- Closes the open end of a hollow carrying rail on an outdoor robot, so that hands meet no cut edge and dirt stays out.
- Rail outline, measured from the middle of its underside: 17 mm wide at the bottom, 34 mm at 20 mm height, 24 mm at the top, 27 mm high. Corners have a radius of 1.5 mm.
- Rail opening: the same shape 3 mm inside the sides and top, with its floor at 6 mm height.
- A screw tip stands in the opening from 21 mm behind the rail's end.
- No load but knocks and hands. Full sun and rain.
- Needed: 1,200 a year.

With 1,200 a year of one small shape, a mould makes sense. ASA stands the sun without paint.

The visible plate follows the rail's outline and is 3 mm thick. Its outer edge slopes back 1 mm so that a hand slides over it. Behind it a plug reaches 8 mm into the rail, far short of the screw. The plug starts 0.2 mm inside the opening all round, which leaves room for glue, and narrows by 1° for release.

A solid plug would sink and mark the face, so it is hollow from behind. Its wall is 1.8 mm at the plate and about 1.5 mm at the tip, because both faces have draft. A 0.7 mm radius rounds the foot of the hollow.

The part in CadQuery (millimetres):

```python
"""Rail cap."""

import math
import cadquery as cq

DRAFT = 1  # on moulded pieces
RAIL_SECTION = [(8.5, 0), (17, 20), (12, 27)]  # half of it
RAIL_WALL, RAIL_FLOOR = 3, 6
CAP_T = 3
CAP_PLUG, CAP_WALL, CAP_PLAY = 8, 2, 0.2


def rail_outline(inset=0, floor=0, r=1.5, z=0):
    (x0, y0), (x1, y1), (x2, y2) = RAIL_SECTION
    lower, upper = (x1 - x0) / (y1 - y0), (x2 - x1) / (y2 - y1)
    lower_shift, upper_shift = inset * math.hypot(1, lower), inset * math.hypot(1, upper)
    bottom, top = max(y0 + inset, floor), y2 - inset
    middle = y1 + (lower_shift - upper_shift) / (lower - upper)
    half = [
        (x1 + lower * (bottom - y1) - lower_shift, bottom),
        (x1 + lower * (middle - y1) - lower_shift, middle),
        (x1 + upper * (top - y1) - upper_shift, top),
    ]
    points = half + [(-x, y) for x, y in half[::-1]]
    outline = cq.Sketch().polygon(points + points[:1]).vertices().fillet(r).reset()
    return outline.moved(cq.Location(cq.Vector(0, 0, z)))


def loft(*outlines):
    return cq.Workplane("XY").placeSketch(*outlines).loft(ruled=True)


lean = CAP_PLUG * math.tan(math.radians(DRAFT))


def plug(*insets):
    return loft(*[rail_outline(RAIL_WALL + k, RAIL_FLOOR + k, z=z) for k, z in zip(insets, (0, -CAP_PLUG))])


cap = (
    cq.Workplane("XY")
    .placeSketch(rail_outline())
    .extrude(CAP_T - 1)
    .union(loft(rail_outline(z=CAP_T - 1), rail_outline(1, z=CAP_T)))
    .union(plug(CAP_PLAY, CAP_PLAY + lean))
    .cut(plug(CAP_WALL, CAP_WALL - lean))
)
# round the floor of the hollow in the plug
cap = cap.edges(cq.selectors.BoxSelector((-12, 7, -0.1), (12, 23, 0.1), boundingbox=True)).fillet(0.7)

result = cap
```
